When a can robot is laid on its back, this leg holds up its head end while the drive pushes at the other. It screws to the top of a 2 mm upright plate: from the screw's axis, the plate's edge is 5 mm up and has a notch 6.3 mm wide and 2 mm deep, and the plate's front carries a boss 4.6 mm across and 4.5 mm high for a 2.3 x 6 mm screw driven from the front. The tip must stand 29 mm behind the plate and 8 mm above the screw, passing over a battery case whose top is 4 mm above the screw. A knock of 10 N may come at the tip, upward or sideways. Yearly need: 100,000.

The load acts 31 mm behind the plate's front, far too much moment for a small screw on a slim boss. A 6.8 mm sleeve therefore surrounds the boss and stands on the plate, and a 4 mm web ties it to the shelf that crosses the plate's edge. A 6 mm key drops into the notch and stops the leg from turning.

Over the edge the section is an 8 x 1.5 mm shelf on the 2 mm key, with a modulus near 13 mm³. Ten newtons give 310 / 13 = 24 MPa, and ABS yields near 42.

Behind the plate a tapering flange with an upright web runs out to a round foot, 5.6 mm across. Its underside starts 5 mm above the screw, so it clears the battery case. The mould parts on the leg's middle plane, and one slide forms the screw hole and the sleeve's bore.

The model, in CadQuery:

```python
"""Long leg. x points back from the face of the spine's boss; y is up."""

import math
import cadquery as cq

DRAFT = 1
PLAY = 0.1
LEAD_IN = 0.3
SCREW_D = 2.3
SCREW_L = 6
SCREW_SEAT_T = SCREW_L - 2 * SCREW_D  # under a head, so that two diameters engage
CLEAR_D = 2.5
PLATE_T = 2
SPINE_TOP = 122.5
TOP_BOSS_Z = 117.5
TOP_BOSS_H = 4.5
LEG_BOSS_D = 2 * SCREW_D
LONG_LEG_W, LONG_LEG_L, LONG_LEG_H, LEG_T, FOOT_D, FOOT_Z = 8, 35.5, 14.7, 1.5, 5.6, 8
LEG_TAB_L, LEG_SLEEVE_D = 5, 6.8  # a sleeve stands on the spine round the boss, and takes the leg's moment; it is stouter than a bare boss
LEG_WEB_W, LEG_KEY_W, LEG_KEY_L, LEG_NOTCH = 4, 6, 3.5, 2  # a web ties the shelf to the sleeve, and a key lies in a notch of the spine


def drafted(points, height):
    """Extrudes a polygon from z = 0, where it has its size; it narrows by the draft."""
    return cq.Workplane("XY").polyline(points).close().extrude(height, taper=DRAFT)


def block(x0, x1, y0, y1, height):
    """A wall or rib over the span at z = 0."""
    return drafted([(x0, y0), (x1, y0), (x1, y1), (x0, y1)], height)


def long_leg_core():
    """The screw hole and the sleeve's bore, along x."""
    bore, hole = LEG_BOSS_D / 2 + PLAY, CLEAR_D / 2
    floor = bore - TOP_BOSS_H * math.tan(math.radians(DRAFT))
    return (
        cq.Workplane("XY")
        .polyline([(-SCREW_SEAT_T, 0), (TOP_BOSS_H, 0), (TOP_BOSS_H, bore + LEAD_IN),
                   (TOP_BOSS_H - LEAD_IN, bore), (0, floor), (0, hole), (-SCREW_SEAT_T, hole)])
        .close()
        .revolve(360, (0, 0, 0), (1, 0, 0))
    )


half, shelf, back = LONG_LEG_W / 2, SPINE_TOP - TOP_BOSS_Z, TOP_BOSS_H + PLATE_T
neck = LONG_LEG_L - 3.6

# the space above the shelf and before the upright, with a round inner corner
recess = (
    cq.Workplane("XY", origin=(back - LEG_T - 10, shelf + LEG_T + 10, 0))
    .placeSketch(cq.Sketch().rect(20, 20).vertices().fillet(1))
    .extrude(half, taper=-DRAFT)
)
bracket = (
    block(-SCREW_SEAT_T, back, shelf, LONG_LEG_H, half)
    .cut(recess)
    .union(block(-SCREW_SEAT_T, 0, -LEG_TAB_L - 1, shelf + 1, half))
)

flange = drafted(
    [(back - 1, shelf), (back, shelf), (neck + 1, FOOT_Z - 0.8), (neck + 1, FOOT_Z + 0.7), (back - 1, shelf + LEG_T)],
    half,
).intersect(
    cq.Workplane("XZ")
    .polyline([(0, 0), (neck + 2, 0), (neck + 2, 1.4), (back, half), (0, half)])
    .close()
    .extrude(20, both=True)
)

web = (
    cq.Workplane("XY")
    .polyline([(back - 1, shelf + 1), (neck + 1, FOOT_Z), (neck + 1, FOOT_Z + 1.4), (back - 1, LONG_LEG_H - 0.3)])
    .close()
    .extrude(0.7)
)

leg = (
    flange
    .union(bracket)
    .union(web)
    .union(block(back - LEG_KEY_L, back, shelf - LEG_NOTCH, shelf + 1, LEG_KEY_W / 2))
    .union(block(-1, TOP_BOSS_H, 0, shelf + 1, LEG_WEB_W / 2))
    .mirror("XY", union=True)
)

# the tab's round end
tab_end = (
    cq.Workplane("YZ", origin=(0, half - LEG_TAB_L, 0))
    .moveTo(0, half)
    .threePointArc((-half, 0), (0, -half))
    .lineTo(0, -LONG_LEG_W)
    .lineTo(-2 * LONG_LEG_W, -LONG_LEG_W)
    .lineTo(-2 * LONG_LEG_W, LONG_LEG_W)
    .lineTo(0, LONG_LEG_W)
    .close()
    .extrude(2, both=True)
)

sleeve = cq.Workplane("YZ", origin=(-1, 0, 0)).circle(LEG_SLEEVE_D / 2).extrude(TOP_BOSS_H + 1)

foot = (
    cq.Workplane("XY", origin=(neck, FOOT_Z, 0))
    .moveTo(0, 0)
    .lineTo(0, FOOT_D / 2)
    .lineTo(LONG_LEG_L - neck - 2.4, FOOT_D / 2)
    .tangentArcPoint((2.4, -2.4))
    .lineTo(LONG_LEG_L - neck, 0)
    .close()
    .revolve(360, (0, 0, 0), (1, 0, 0))
)

result = leg.cut(tab_end).union(sleeve).union(foot).cut(long_leg_core())
```
